A rover's hatch, 250 × 182 mm, is made of four quarters glued together. This is the rear right one. Take the point where all four meet as the datum, with x forward, y left and z up from the hatch's top face.

The quarter reaches to x −125 and y −91 and lies flush in an opening 3 mm deep. A ledge 7 mm wide carries it along its two outer edges. An M3 countersunk screw holds it at (−120, −43.5). At (0, −87.5) it has half of a 4.5 mm hole, shared with the front quarter, over a hole of that size in the ledge.

Below it, a screw head 14 mm across stands at (−110, 0) with its top at z −5.6; nothing may touch it. It holds a crossbar 20 mm wide, which runs from side to side under the hatch with its top at z −10 and swings some 6° each way. Elsewhere there is at least 25 mm of free depth near the datum.

The worst load is a hand of 100 N at the datum, where there is no support underneath. The hatch is lifted off often. Indoors and dry yards. We build one a year.

A hand at the free corner bends all four quarters and pulls their glued edges apart at the bottom. A flat 3 mm plate has almost no edge to glue, so both seams get a rib 2.5 mm thick. It hangs 18 mm below the plate at the datum, where the bending peaks, and 5 mm at its ends.

Paired with the neighbour's, the cross rib is 5 mm wide and 21 mm deep with the plate. If the short span took the whole hand, 100 × 182/4 over 5 × 21²/6 gives 12 MPa, which PLA bears. At the datum, though, this pull crosses the glue of the long seam. The long ribs, only 2.5 mm thick on each side, hardly spread it, so I reckon the glue there at the full 12 MPa. Epoxy on well sanded faces may hold that, but a poor joint won't. So each glued hatch must first bear 100 N at the datum on the bench, held up by its edges only.

The long rib must stop at x −97, short of the screw head. There a pad of 36 × 16 mm thickens the seam by 1.6 mm instead, and still clears the head by 1 mm.

I print it with the outer face on the bed. The ribs then stand up without support, and their bending runs along the layers.

CAD program (FreeCAD, mm):

```python
"""Hatch rear right, in the rover's coordinates: the brief's datum lies at (-6, 0, 170)."""

import FreeCAD as App
import Part
from FreeCAD import Vector

CROSS_X = -116
TOP = 170
WALL = 3
HATCH_X = (-131, 119)
HATCH_Y = 91
LEDGE = 7
HATCH_MID = sum(HATCH_X) / 2
HATCH_SCREW_X, HATCH_SCREW_Y = HATCH_X[0] + 5, 43.5
HATCH_HOLE_D, HATCH_HOLE_Y = 4.5, 87.5
HATCH_RIB_T, HATCH_RIB_MID, HATCH_RIB_END = 2.5, 18, 5  # each panel's seam ribs: thickness, and depth at the hatch's middle and at their ends
HATCH_RIB_X = CROSS_X + 13  # the long rib stops short of the crossbar's screw
HATCH_PAD_L, HATCH_PAD_W, HATCH_PAD_T = 36, 16, 1.6  # thickens the seam over that screw
CLEAR_3 = 3.4
DOWN = Vector(0, 0, -1)


def rib(points, thickness):
    return Part.Face(Part.makePolygon(points + points[:1])).extrude(thickness)


# The right rear quarter of the hatch, with ribs to glue along its two seams; they are deepest where they cross.
under, inset = TOP - WALL, LEDGE + 0.5
panel = Part.makeBox(HATCH_MID - HATCH_X[0], HATCH_Y, WALL, Vector(HATCH_X[0], -HATCH_Y, under))
panel = panel.makeChamfer(0.4, [e for e in panel.Edges if e.CenterOfMass.z > TOP - 0.01])

cross_rib = rib([
    Vector(HATCH_MID, 0, under),
    Vector(HATCH_MID, inset - HATCH_Y, under),
    Vector(HATCH_MID, inset - HATCH_Y, under - HATCH_RIB_END),
    Vector(HATCH_MID, 0, under - HATCH_RIB_MID),
], Vector(-HATCH_RIB_T, 0, 0))
long_rib = rib([
    Vector(HATCH_MID, 0, under),
    Vector(HATCH_RIB_X, 0, under),
    Vector(HATCH_RIB_X, 0, under - HATCH_RIB_END),
    Vector(HATCH_MID, 0, under - HATCH_RIB_MID),
], Vector(0, -HATCH_RIB_T, 0))
pad = Part.makeBox(HATCH_PAD_L, HATCH_PAD_W, HATCH_PAD_T,
                   Vector(HATCH_X[0] + inset, -HATCH_PAD_W, under - HATCH_PAD_T))
panel = panel.multiFuse([cross_rib, long_rib, pad]).removeSplitter()

screw = Vector(HATCH_SCREW_X, -HATCH_SCREW_Y, TOP)
panel = panel.cut(Part.makeCylinder(CLEAR_3 / 2, WALL, screw, DOWN))
panel = panel.cut(Part.makeCone(CLEAR_3 / 2 + 1.7, CLEAR_3 / 2, 1.7, screw, DOWN))  # ISO 10642
panel = panel.cut(Part.makeCylinder(HATCH_HOLE_D / 2, WALL, Vector(HATCH_MID, -HATCH_HOLE_Y, TOP), DOWN))

result = panel.removeSplitter()
Part.show(result)
```
